A survey drone carries its flight controller on top of the body, under a small flat cover. Four identical posts hold that cover up; this is one of them.

- Holds the cover's underside 18 mm above the body's top plate.
- Both plates are 1.52 mm thick, with a 3.4 mm hole on the post's axis. An M3 × 6 screw enters through each, one from below and one from above.
- The cover's edge comes within 5 mm of the hole's centre, and the post must not show beyond it.
- A hand may push on the cover with 50 N, all of it over one post.
- The cover comes off for service, so the joint must stand repeated use.
- Outdoors, in dust and dew.
- 2,000 a year.

The length is given, so the choices are diameter and thread. I turn the post from 6.35 mm (quarter inch) 6061-T6 bar, which stays inside the 5 mm edge distance all round.

Both ends are tapped M3, 6 mm deep. A 6 mm screw through a 1.52 mm plate reaches 4.5 mm into the post, so it clamps before it runs out of thread. The tapping drill goes 8 mm deep from each end, which leaves 2 mm of solid metal in the middle of the 18 mm.

The wall round the thread is 1.7 mm. Under 50 N the ring of 24.6 mm² sees 2 MPa, so the screw sets the diameter and the load does not. A 0.3 mm chamfer breaks each end's outer edge. The post is anodised with its threads masked.

CAD program (FreeCAD, mm):

```python
"""Deck post."""

import FreeCAD as App
import Part
from FreeCAD import Vector

M3 = 3
POST_D = 6.35
POST_THREAD = 6
DECK_H = 18


def tap_ends(post, length):
    """M3 at both ends of the post."""
    for z in (0, length):
        for r, depth in ((M3 / 2, POST_THREAD), (1.25, POST_THREAD + 2)):
            post = post.cut(Part.makeCylinder(r, 2 * depth, Vector(0, 0, z - depth)))
    return post


d = POST_D
length = DECK_H

piece = Part.makeCylinder(d / 2, length)
piece = piece.makeChamfer(0.3, [e for e in piece.Edges if isinstance(e.Curve, Part.Circle)])
piece = tap_ends(piece, length)

result = piece
Part.show(result)
```
